A needle is lowered on to freshly tilled soil to measure its height. The needle alone would sink into loose crumbs, so it needs a foot just above its point.

- Needle: 3 mm wire with a 1 mm flat tip, vertical; its axis is the datum.
- Above the foot sits a 12 mm collar, clamped on the needle, with two M2 threaded holes at 3.8 mm either side of the axis, along the scan direction.
- The whole feeler presses with 0.47 N. The foot may weigh 6 g at most.
- Pressure on the soil under 0.5 kPa.
- The scan should still show small clods, so keep the foot short along the scan.
- A 10 mm rod hangs 45 mm away, along the scan.
- The operator must see it against dark soil.
- Wet soil, daily wiping. Two a year.

At 0.47 N the needle's 1 mm tip presses with 0.6 MPa, which loose soil won't bear. To stay under 0.5 kPa the foot needs at least 940 mm². I make it 30 x 44 mm, or 1320 mm², which gives 0.36 kPa. The short side lies along the scan, so less relief is smoothed, and it ends 25 mm short of the hanging rod.

It is laser-cut from 1.5 mm aluminium sheet and weighs about 5 g. That is stiff enough for half a newton and within the 6 g.

The needle passes through a 3.2 mm hole. Two 2.4 mm holes at 3.8 mm from it take M2 screws up into the collar, so the foot can be taken off to be cleaned or changed.

The corners are rounded to R 2 and the edges tumbled, so crumbs and the wiping cloth don't catch. White paint makes it stand out against the soil.

The part in build123d (millimetres):

```python
"""Feeler plate. Keeps the needle from sinking into loose soil; a clod that meets it lifts the feeler as the point does."""

from build123d import *

CLEAR = {2: 2.4, 2.5: 2.9, 3: 3.4, 4: 4.5, 5: 5.5, 6: 6.6, 8: 9}
NEEDLE_D = 3
PLATE_SCREW_X = (-3.8, 3.8)
FEELER_PLATE = (30, 44, 1.5)

with BuildPart() as part:
    with BuildSketch():
        RectangleRounded(*FEELER_PLATE[:2], 2)
    extrude(amount=FEELER_PLATE[2])
    Hole((NEEDLE_D + 0.2) / 2)
    with Locations([(x, 0, 0) for x in PLATE_SCREW_X]):
        Hole(CLEAR[2] / 2)

result = part.part
```
